- Top plate of a spraying drone's centre frame. It ties four arm roots, carries the tank and electronics, and holds the nose cover.
- Datum: middle of the four rotors; x right, y rearward, z up from the plate's underside.
- M5 bolts at x = ±: (131.3, −246.4), (104.5, −194.8), (74, −236.8), (174.1, 31.8), (122.5, 5), (164.5, −25.6), (110, 55), (110, 90), (139, −116), (139, −82).
- Full thrust pushes up 2.7 kN at (±174, 32) and 2.2 kN at (±131, −246), and nearly as much down at the two bolts inboard of each; a second plate 54 mm below shares it.
- Tank feet, 20 × 32, at (±123, −96) and (±123, 28): up to 155 N each in a hard landing. The tank's belly hangs through, to x = ±100.5 and forward to y = −70, and lifts out.
- Nose: 4.2 mm tapping screws along y at x = ±60, z = 35, against a face at y = −388.
- Computer mounts snap into 7 mm holes at (±48, −312), (0, −272), (0, −352).
- M3 screws: (±48, −226), (±117, −223), (±129, −227).
- Screwdriver access below: (±55, −152), (±55, −108), (±43, −325).
- Wet, pesticide. 5,000 a year.

The plate needs many accurate holes, one upright face for the nose and little mass. I cut it by laser from 3 mm 5052-H32, which bends without cracking and resists the wet, then anodise it. Laser cutting needs no blanking tool for an outline 370 mm wide.

The front tab bends up on a 4 mm inside radius and puts the nose's two screws on the sheet itself, so no bracket is needed. The rear is a U, open behind, 204 mm wide beside the tank's belly. That leaves about 1.5 mm a side, and the tank lifts straight out.

Eight windows with rounded corners take out about 25,000 mm², or 0.2 kg. They leave metal round the arm bolts and under the tank's feet. Two of them also give a screwdriver its way to four of the screws below; the other two screws get 8 mm holes. The M3 threads are tapped straight into the sheet, six turns deep, so the small modules need no nuts underneath.

The part in CadQuery (millimetres):

```python
"""Upper deck."""

import math
import cadquery as cq

CLEAR = {3: 3.4, 4: 4.5, 5: 5.5}
MOTOR_XY, ARM_Z = 552, 252
FRONT_ANGLE, REAR_ANGLE = 36, 54
FRONT_RING, REAR_RING = -520, -643  # where each tube's cross bolt stands
SOCKET_HIGH = 27
POST_X = -52
POST_Y = 26
NOSE_SEAT, NOSE_SCREW_X, NOSE_SCREW_Z = -388, 60, (200, 314)
SHEET, BEND_R = 3, 4
UPPER_Z = ARM_Z + SOCKET_HIGH
TAB_HALF, TAB_EDGE = 70, 8
BEAM_X = 110
SPACER_X = 139
BEAM_BOLTS, SPACER_BOLTS = (55, 90), (-116, -82)
DECK_REAR = [(150, -62), (173, -36), (175, -22), (163, -2), (184, 24), (185, 37), (174, 44), (146, 42), (118, 62), (118, 102), (102, 102)]
DECK_FRONT = [(100, -340), (142, -268), (150, -240)]
UPPER_EDGE = [*DECK_FRONT, *DECK_REAR, (102, 0), (90, -74)]
UPPER_WINDOWS = [(58, 92, -322, -268), (10, 82, -198, -100), (6, 34, -344, -280), (92, 124, -178, -122)]  # (x0, x1, y0, y1), on both sides
SHOULDER_SCREWS = [(117, -223), (129, -227)]
POWER_BOARD, POWER_Y, POWER_EARS = (96, 70), -130, (-22, 22)
SPRAY_BOARD, SPRAY_Y, SPRAY_EARS = (72, 48), -325, (0,)
FLIGHT_Y = -312
DRIVER_HOLE = 8
TRAY_EAR = 7
CASE_EAR_X = 48
CASE_EAR_Y = 40
DAMPER_NECK = 7
RECEIVER_SIZE, RECEIVER_Y = (84, 44, 24), -226


def across_x(half):
    """An outline from its half at x > 0."""
    return [*half, *((-x, y) for x, y in reversed(half) if x)]


def mirrored(points):
    return [(s * x, y) for s in (1, -1) for x, y in points]


SOCKETS = [
    cq.Location((MOTOR_XY, end * MOTOR_XY, 0), (0, 0, 1), heading) * cq.Location((ring, 0, 0))
    for end, heading, ring in ((-1, -FRONT_ANGLE, FRONT_RING), (1, REAR_ANGLE, REAR_RING))
]
ARM_BOLTS = [
    (socket * cq.Location((x, y, 0))).toTuple()[0][:2]
    for socket in SOCKETS
    for x, y in ((0, 0), (POST_X, POST_Y), (POST_X, -POST_Y))
]
DECK_BOLTS = mirrored(ARM_BOLTS + [(BEAM_X, y) for y in BEAM_BOLTS] + [(SPACER_X, y) for y in SPACER_BOLTS])
TAB_BEND = NOSE_SEAT + SHEET + BEND_R


def tray_ears(size, ears):
    return mirrored([(size[0] / 2 + TRAY_EAR, y) for y in ears])


CASE_EARS = [(CASE_EAR_X, 0), (0, CASE_EAR_Y), (-CASE_EAR_X, 0), (0, -CASE_EAR_Y)]
DAMPERS = [(x, FLIGHT_Y + y) for x, y in CASE_EARS]
RECEIVER_SCREWS = mirrored([(RECEIVER_SIZE[0] / 2 + 6, RECEIVER_Y)])
TRAY_SCREWS = [(x, y + dy) for size, y, ears in ((POWER_BOARD, POWER_Y, POWER_EARS), (SPRAY_BOARD, SPRAY_Y, SPRAY_EARS)) for x, dy in tray_ears(size, ears)]

# The deck plate, up to the start of the bend
deck = (
    cq.Workplane("XY")
    .polyline(across_x([(TAB_HALF, TAB_BEND), (TAB_HALF, TAB_BEND + 10), *UPPER_EDGE]))
    .close()
    .extrude(SHEET)
    .edges("|Z and (not <Y)")
    .fillet(4)
)

for x0, x1, y0, y1 in UPPER_WINDOWS:
    window = (
        cq.Workplane("XY")
        .pushPoints(mirrored([((x0 + x1) / 2, (y0 + y1) / 2)]))
        .rect(x1 - x0, y1 - y0)
        .extrude(SHEET)
        .edges("|Z")
        .fillet(8)
    )
    deck = deck.cut(window)

covered = [(x, y) for x, y in TRAY_SCREWS if not any(x0 < abs(x) < x1 and y0 < y < y1 for x0, x1, y0, y1 in UPPER_WINDOWS)]
for places, d in (
    (DECK_BOLTS, CLEAR[5]),
    (DAMPERS, DAMPER_NECK),
    (covered, DRIVER_HOLE),  # a driver reaches every tray's screws
    (RECEIVER_SCREWS + mirrored(SHOULDER_SCREWS), 3),  # M3 threads
):
    deck = deck.cut(cq.Workplane("XY").pushPoints(places).circle(d / 2).extrude(SHEET))

# The tab for the nose, with its bend
screw_z = NOSE_SCREW_Z[1] - UPPER_Z
bend_z = SHEET + BEND_R
outer, inner = (r * math.sqrt(0.5) for r in (BEND_R + SHEET, BEND_R))
tab = (
    cq.Workplane("YZ")
    .moveTo(TAB_BEND, 0)
    .threePointArc((TAB_BEND - outer, bend_z - outer), (NOSE_SEAT, bend_z))
    .lineTo(NOSE_SEAT, screw_z + TAB_EDGE)
    .lineTo(NOSE_SEAT + SHEET, screw_z + TAB_EDGE)
    .lineTo(NOSE_SEAT + SHEET, bend_z)
    .threePointArc((TAB_BEND - inner, bend_z - inner), (TAB_BEND, SHEET))
    .close()
    .extrude(TAB_HALF, both=True)
    .edges("|Y and >Z")
    .fillet(4)
)
nose_screws = (
    cq.Workplane("XZ", origin=(0, NOSE_SEAT, 0))
    .pushPoints(mirrored([(NOSE_SCREW_X, screw_z)]))
    .circle(CLEAR[4] / 2)
    .extrude(-SHEET)
)

result = deck.union(tab.cut(nose_screws))
```
